Neck loops for dogs hang from a horizontal bar above a grooming table, and that bar is what I'd like from you.

Two connectors hold it, centred 576.5 mm either side of the middle. Each is 78 mm long and open right through, with guide ribs 20.3 mm apart on all four sides. A knob clamps the bar in each. The bar's ends get plugs with 3 mm thick heads, which should finish flush with the connectors' outer ends.

Each side needs four places for loops, between 290 and 400 mm from the middle, so that a loop can't slide along. They take straps up to 16 mm wide or thin hooks. One loop may pull 300 N down or 100 N sideways. The margin on yield should be 1.5. Saliva, shampoo and disinfectant reach the bar, and hands and straps touch its edges. 1,000 a year.

A 20 x 20 x 2 mm tube in stainless 304 fits the connectors and stands the wet; polishing suits hands and straps. It is 1,225 mm long, so with its plugs it ends flush with the connectors.

The loops' places are slots, 18 x 9 mm with round ends, at 302, 330, 358 and 386 mm each side. Between them 10 mm of wall remains. They pass through front and back, not top and bottom: a downward pull then finds the holes near the neutral axis, where they cost about 3% of the stiffness.

The innermost slot is the worst place. There, 300 N x 274.5 x 878.5 / 1,153 mm = 63 N·m, which gives 90 MPa against a yield of about 210 MPa.

The tube is sawn, the slots are milled through both walls, and their edges are deburred before polishing.

The part in FreeCAD (millimetres):

```python
"""Crossbar. The origin is at its middle; on the table x runs along the bar, y points up and z to the front."""

import FreeCAD as App
import Part
from FreeCAD import Vector

POST, HOLDER = (20, 20, 2), (28, 28, 3.5)  # width, height, wall; the bar is of the same tube as the posts that carry the connectors, and each post stands in a holder at an end of the table
CORNER = 1.5  # outer corner radius of a tube, in walls
PLUG_T = 3
TOP_L = 1130
OVERHANG = 2
RIM_L = TOP_L - 2 * OVERHANG
HOLDER_X = (RIM_L + HOLDER[0]) / 2
HOLDER_PLAY = (HOLDER[0] - 2 * HOLDER[2] - POST[0]) / 2
POST_X = HOLDER_X - HOLDER_PLAY
TEE_L = 78
BAR_L = 2 * POST_X + TEE_L - 2 * PLUG_T
SLOT_L, SLOT_W, SLOT_X, SLOT_PITCH, SLOT_COUNT = 18, 9, 302, 28, 4
SLOT_XS = [side * (SLOT_X + i * SLOT_PITCH) for side in (-1, 1) for i in range(SLOT_COUNT)]


def rounded_bar(length, w, h, radius):
    """Bar along x with rounded long edges, centred on the origin."""
    bar = Part.makeBox(length, w, h, Vector(-length / 2, -w / 2, -h / 2))
    edges = [e for e in bar.Edges if abs(e.tangentAt(e.FirstParameter).x) > 0.99]
    return bar.makeFillet(radius, edges)


def tube(size, length):
    """Rectangular tube along x, centred on the origin."""
    w, h, wall = size
    outer = rounded_bar(length, w, h, CORNER * wall)
    inner = rounded_bar(length, w - 2 * wall, h - 2 * wall, (CORNER - 1) * wall)
    return outer.cut(inner)


def slot(x):
    """Cutter for a slot along x, centred on the bar's axis."""
    r = SLOT_W / 2
    c = (SLOT_L - SLOT_W) / 2
    z = -POST[1]
    a, b = Vector(x - c, -r, z), Vector(x + c, -r, z)
    d, e = Vector(x + c, r, z), Vector(x - c, r, z)
    outline = Part.Wire([
        Part.LineSegment(a, b).toShape(),
        Part.Arc(b, Vector(x + c + r, 0, z), d).toShape(),
        Part.LineSegment(d, e).toShape(),
        Part.Arc(e, Vector(x - c - r, 0, z), a).toShape(),
    ])
    return Part.Face(outline).extrude(Vector(0, 0, 2 * POST[1]))


slots = Part.makeCompound([slot(x) for x in SLOT_XS])

result = tube(POST, BAR_L).cut(slots)
Part.show(result)
```
